- A patient's thumb lies under a rigid splint as the fixed jaw for the fingers. This part keeps the outer half of the thumb against the splint.
- The fingers' grip, 27 N, presses the thumb into the splint, so this part carries only the thumb's own pull away from it.
- Datum: the thumb's axis. The thumb is 20 mm thick.
- The splint is 20 mm wide and its top is 21 mm above the axis, with corners of 7 mm radius.
- Its only fixing point is a stud in the middle of the top: neck 2.5 mm thick and 3.2 mm long, root 3.3 mm, head 4 mm.
- A second fastening sits 14 mm further up the thumb.
- Thicker thumbs, and much thinner ones, must fit as well.
- It is put on and taken off by hand at every session.
- 40 a year.

With one stud to work with, both ends have to share it. The strip buttons on by its first hole, goes once round thumb and splint, and buttons over its own start. Two layers of 1.5 mm fit on the 3.2 mm neck.

It is laser-cut flat from cast polyurethane of Shore 95 A, 7 mm wide and about 132 mm long. This grade is firm enough for a buttoned hole to stay on the 4 mm head, yet a hand can push it over. The holes are 3.3 mm, to fit the stud's root.

For the reference thumb the strip closes on the first of seven holes at a pitch of 5 mm. The other six let it out by up to 30 mm. Three more holes continue the row toward the start and draw it 5, 10 or 15 mm tighter. A thumb 16 mm thick needs it about 10 mm tighter, and one of 14 mm about 14 mm. Holes further back would miss such thumbs. The splint is 15 mm deep and by itself takes some 69 mm of the 94 mm loop, so a hole 19 mm tighter would hold only a thumb of about 11 mm, and at 29 mm the strip could not close at all. The spare tail lies on across the splint, out of the way of the grasp. On the tighter holes it is up to 15 mm longer; if it then reaches past a thin thumb, it can be cut off at the third hole from its end, and the strip still lets out by 15 mm.

The part in CadQuery (millimetres):

```python
"""Thumb tip band."""

import math
import cadquery as cq

THUMB_R = 10
BAND_T = 1.5
BAND_WIDTH = 7
BAND_CORNER = 3
STUD_HOLE = 3.3
STUD_PITCH = 5
STUD_END = 4
SPLINT_TOP = 21
SPLINT_CORNER = 7
DROOP = math.radians(80)
SPARE = 6
SAG = 0.2  # a bend sags by no more than this across a hole

flat, rise, lap = THUMB_R - SPLINT_CORNER, SPLINT_TOP - SPLINT_CORNER, BAND_T + 0.1
outer = THUMB_R + BAND_T
under_r = SPLINT_CORNER + BAND_T / 2
over_r = SPLINT_CORNER + lap + BAND_T / 2
tail = SPARE * STUD_PITCH + STUD_END - flat - over_r * DROOP


def around(y, z, radius, angle, ahead=0.0):
    """Point (y, z) on a bend about this centre, at an angle from its top, and then straight ahead."""
    return (
        y + radius * math.sin(angle) + ahead * math.cos(angle),
        z + radius * math.cos(angle) - ahead * math.sin(angle),
    )


def bore(point, angle):
    """A stud hole square through the band, which leans by this angle here."""
    plane = cq.Plane(
        origin=(0, *point), xDir=(1, 0, 0), normal=(0, math.sin(angle), math.cos(angle))
    )
    return cq.Workplane(plane).circle(STUD_HOLE / 2).extrude(BAND_T / 2 + SAG, both=True)


def lap_hole(distance):
    """A hole at this flat length from the middle of the lap over the splint."""
    if distance < -flat:
        angle = (distance + flat) / under_r
        return bore(around(-flat, rise + lap, under_r, angle), angle)
    if distance <= flat:
        return bore((distance, rise + over_r), 0)
    angle = min((distance - flat) / over_r, DROOP)
    ahead = distance - flat - over_r * angle
    return bore(around(flat, rise, over_r, angle, ahead), angle)


# Once round thumb and splint, and over its own start on the splint's stud. The tail then lies on across the splint.
tail_in, tail_out = over_r - BAND_T / 2, over_r + BAND_T / 2
band = (
    cq.Workplane("YZ")
    .moveTo(-STUD_END, SPLINT_TOP + BAND_T)
    .lineTo(flat, SPLINT_TOP + BAND_T)
    .tangentArcPoint((outer, rise), relative=False)
    .lineTo(outer, 0)
    .tangentArcPoint((-outer, 0), relative=False)
    .lineTo(-outer, rise + lap)
    .tangentArcPoint((-flat, rise + tail_out), relative=False)
    .lineTo(flat, rise + tail_out)
    .tangentArcPoint(around(flat, rise, tail_out, DROOP), relative=False)
    .lineTo(*around(flat, rise, tail_out, DROOP, tail))
    .lineTo(*around(flat, rise, tail_in, DROOP, tail))
    .lineTo(*around(flat, rise, tail_in, DROOP))
    .tangentArcPoint((flat, rise + tail_in), relative=False)
    .lineTo(-flat, rise + tail_in)
    .tangentArcPoint((-THUMB_R, rise + lap), relative=False)
    .lineTo(-THUMB_R, 0)
    .tangentArcPoint((THUMB_R, 0), relative=False)
    .lineTo(THUMB_R, rise)
    .tangentArcPoint((flat, SPLINT_TOP), relative=False)
    .lineTo(-STUD_END, SPLINT_TOP)
    .close()
    .extrude(BAND_WIDTH / 2, both=True)
)

# The edges through the sheet at both ends
band = band.edges().filter(lambda e: abs(e.Length() - BAND_T) < 1e-4).fillet(BAND_CORNER)

# It draws 15 tighter for thin thumbs, and each spare hole lets it out by 5.
band = band.cut(bore((0, SPLINT_TOP + BAND_T / 2), 0))
for n in range(-3, SPARE + 1):
    band = band.cut(lap_hole(n * STUD_PITCH))

result = band
```
